Visible front cover of a serving robot's shoulder, between its column and neck. Origin on the level shoulder axis.
- Column: 109 mm across at 108 mm below, centre 69 mm ahead. A ring inside it takes four M3 screws, 100 mm below and 45° off the axes.
- Neck tube: 70 mm outside, 64 mm bore, starts 103 mm above, centre 37 mm ahead. Three M3 screws at 110 mm, both sides and rear.
- Mast: 40 mm tube, 46 mm ahead. The housing slides down it.
- The arm bearing inside reaches 56 mm from the axis and 50 mm to each side. It is fitted from behind afterwards; a separate cover closes the rear half.
- Discs 108 mm across turn at both ends, outer faces 86 mm out.
- A 16 mm push button on the left underside, for a thumb.
- A 40 N push; painted white; 60 a year.

A level barrel has to merge into a leaning column and a round neck. Resin printing makes that in one piece and leaves a surface that sands well for paint.

The barrel is 175 mm long, 132 mm across in the middle and 120 mm at its ends. It stops at the shoulder axis, so the whole rear is open for the bearing. Walls are 3 mm in the barrel and 4 mm in the column. The ends have 111.2 mm openings, which leave 1.6 mm round each disc.

On top, a spigot 63.6 mm across and 14 mm high enters the neck tube, and a 40.6 mm hole steadies the housing on the mast. Resin doesn't melt, so the neck's three inserts are bonded into 4.2 mm holes.

The button sits in a 19 mm recess, backed by a 25 mm boss, so that it isn't pressed by accident.

The part in build123d (millimetres):

```python
"""Shoulder housing, drawn where it stands in the robot: z is the height above the floor, the front faces -y and the robot's left is +x.
The shoulder axis, the brief's origin, runs along x at y = 20, z = 980."""

import functools
import math
from build123d import *

SIDES = (1, -1)
UP = (Align.CENTER, Align.CENTER, Align.MIN)
DOWN = (Align.CENTER, Align.CENTER, Align.MAX)
SKIRT_Z, BODY_STEP = 40, 75
BODY_ROWS = [(256, 0), (254, 0), (248, 0), (238, -9), (223, -23), (201, -37), (164, -56), (120, -73),
             (89, -77), (72, -71), (62, -60), (55, -50), (48, -38), (40, -27), (34, -16), (35, -17)]
WAIST_Z = 872
NECK_Z = 1083
SEAM_GAP = 0.8
WALL = 4
WAIST_SCREW_Z, WAIST_TURNS, NECK_SCREW_Z, NECK_TURNS = 880, (45, 135, 225, 315), 1090, (90, 180, 270)
MAST_Y = -26
MAST_SLIP = 40.6
SHOULDER_Y = 20
SHOULDER_Z = 980
DRUM_L = 175
DRUM_R = 66
DRUM_END_R = 60
DISC_R = 54
DISC_GAP = 1.6
COVER_WALL = 3
RELEASE_X, RELEASE_TURN, RELEASE_R, RELEASE_HOLE, RELEASE_RECESS, RELEASE_BOSS = 64, 18, 60, 16.4, 19, 25  # brake release under the drum
NECK_D = 70
NECK_Y = -17
NECK_WALL = 3
CLEAR = {3: 3.4, 4: 4.5, 5: 5.5, 6: 6.6, 8: 9}
INSERT_HOLE = 4  # for an M3 heat-set insert
HEADS = {"ISO4762": {3: (5.5, 3, 2.5), 4: (7, 4, 3), 6: (10, 6, 5), 8: (13, 8, 6)},  # across, high, key
         "ISO7380": {3: (5.7, 1.65, 2), 4: (7.6, 2.2, 2.5), 5: (9.5, 2.75, 3), 6: (10.5, 3.3, 4), 8: (14, 4.4, 5)},
         "ISO10642": {3: (6.72, 1.86, 2), 6: (13.44, 3.72, 4)},
         "TAPPING": {2.2: (4, 1.6, 0), 2.9: (5.5, 2.4, 0)}}


def row(z):
    """Radius and middle y of the body at a height: a cubic B-spline on BODY_ROWS."""
    k = min(max(int((z - SKIRT_Z) // BODY_STEP), 0), len(BODY_ROWS) - 2)
    t = (z - SKIRT_Z) / BODY_STEP - k
    ends = [tuple(2 * a - b for a, b in zip(*pair)) for pair in (BODY_ROWS[:2], BODY_ROWS[:-3:-1])]
    near = [ends[0], *BODY_ROWS, ends[1]][k:k + 4]
    shares = ((1 - t) ** 3, 3 * t ** 3 - 6 * t * t + 4, -3 * t ** 3 + 3 * t * t + 3 * t + 1, t ** 3)
    return [sum(s * r[i] for s, r in zip(shares, near)) / 6 for i in (0, 1)]


def ring(z, under=0):
    """Half width, half depth and middle y of the section that lies so far under the skin."""
    (r, y), (r1, y1) = row(z), row(z + 0.01)
    dr, dy = (r1 - r) * 100, (y1 - y) * 100
    front, rear = y - r + under * math.hypot(1, dy - dr), y + r - under * math.hypot(1, dy + dr)
    return r - under * math.hypot(1, dr), (rear - front) / 2, (rear + front) / 2


@functools.cache
def skin(low, top, under=0):
    """The solid body between two heights."""
    count = max(round((top - low) / 25), 4)
    with BuildPart() as body:
        for z in (low + (top - low) * k / count for k in range(count + 1)):
            wide, deep, y = ring(z, under)
            with BuildSketch(Plane((0, y, z), x_dir=(0, 1, 0), z_dir=(0, 0, 1))):
                Circle(1)
                scale(by=(deep, wide, 1))
        loft()
    return body.part


def on_skin(z, turn):
    """A place on the body's outside: its z points outward, its y up the wall."""
    def point(height):
        r, y = row(height)
        return Vector(r * math.sin(math.radians(turn)), y - r * math.cos(math.radians(turn)), height)
    level = Vector(math.cos(math.radians(turn)), math.sin(math.radians(turn)), 0)
    return Plane(point(z), x_dir=level, z_dir=level.cross(point(z + 0.1) - point(z - 0.1))).location


@functools.cache
def shell_screw_seat():
    """The countersunk M3 hole of the shells; its cone starts above the curved face."""
    head, bore = HEADS["ISO10642"][3][0] / 2, CLEAR[3] / 2
    with BuildPart() as seat:
        for z in (1, 0, bore - head):
            with BuildSketch(Plane.XY.offset(z)):
                Circle(head + z)
        loft()
        Cylinder(bore, 2 * WALL, align=DOWN)
    return seat.part


def sunk(places, depth):
    return [place * Pos(0, 0, -depth) for place in places]


TO_FRONT = Rot(90, 0, 0)
WAIST_SCREWS = [on_skin(WAIST_SCREW_Z, turn) for turn in WAIST_TURNS]
NECK_SCREWS = [Pos(0, NECK_Y, NECK_SCREW_Z) * Rot(0, 0, turn) * TO_FRONT * Pos(0, 0, NECK_D / 2) for turn in NECK_TURNS]
SHOULDER = Pos(0, SHOULDER_Y, SHOULDER_Z)
RELEASE = SHOULDER * Rot(180 - RELEASE_TURN, 0, 0) * Pos(RELEASE_X, 0, RELEASE_R)


@functools.cache
def drum(under=0, length=DRUM_L):
    """The crowned barrel of the shoulder."""
    with BuildPart() as barrel:
        with BuildSketch(Plane.XY.offset(SHOULDER_Z)):
            with BuildLine():
                half, end = DRUM_L / 2, SHOULDER_Y + DRUM_END_R - under
                ThreePointArc((-half, end), (0, SHOULDER_Y + DRUM_R - under), (half, end))
                Polyline((half, end), (half, SHOULDER_Y), (-half, SHOULDER_Y), (-half, end))
            make_face()
            Rectangle(length, 300, mode=Mode.INTERSECT)
        revolve(axis=Axis(SHOULDER.position, (1, 0, 0)))
        if not under:
            fillet(barrel.edges().filter_by(GeomType.CIRCLE).filter_by(lambda e: abs(e.radius - DRUM_END_R) < 0.01), 2)
    return barrel.part


low = WAIST_Z + SEAM_GAP / 2
with BuildPart() as boss:  # backs the sunk seat of the brake release
    with Locations(RELEASE * Pos(0, 0, -WALL)):
        Cylinder(RELEASE_BOSS / 2, 3 * WALL, align=UP)
    add(drum(1), mode=Mode.INTERSECT)
with BuildPart() as housing:
    add(drum())
    split(bisect_by=Plane.XZ.offset(-SHOULDER_Y), keep=Keep.TOP)
    add(skin(low, NECK_Z))
    add(skin(low - 1, NECK_Z - WALL, WALL), mode=Mode.SUBTRACT)
    add(drum(COVER_WALL, DRUM_L - 12), mode=Mode.SUBTRACT)
    with Locations(*[SHOULDER * Rot(0, side * 90, 0) * Pos(0, 0, DRUM_L / 2) for side in SIDES]):
        Hole(DISC_R + DISC_GAP, 7)
    with Locations((0, NECK_Y, NECK_Z)):  # spigot for the neck
        Cylinder(NECK_D / 2 - NECK_WALL - 0.2, 2 * (NECK_SCREW_Z - NECK_Z), align=UP)
    chamfer(housing.edges().sort_by(Axis.Z)[-1], 1)
    with Locations((0, MAST_Y, NECK_Z)):
        Hole(MAST_SLIP / 2, 20)
    with Locations(*sunk(NECK_SCREWS, NECK_WALL)):  # resin doesn't melt: these inserts are bonded
        Hole(INSERT_HOLE / 2 + 0.1, 7)
    with Locations(*WAIST_SCREWS):
        add(shell_screw_seat(), mode=Mode.SUBTRACT)
    add(boss.part)
    with Locations(RELEASE):
        Hole(RELEASE_HOLE / 2, 2 * COVER_WALL)
        Cylinder(RELEASE_RECESS / 2, 2 * COVER_WALL, align=UP, mode=Mode.SUBTRACT)

result = housing.part
```
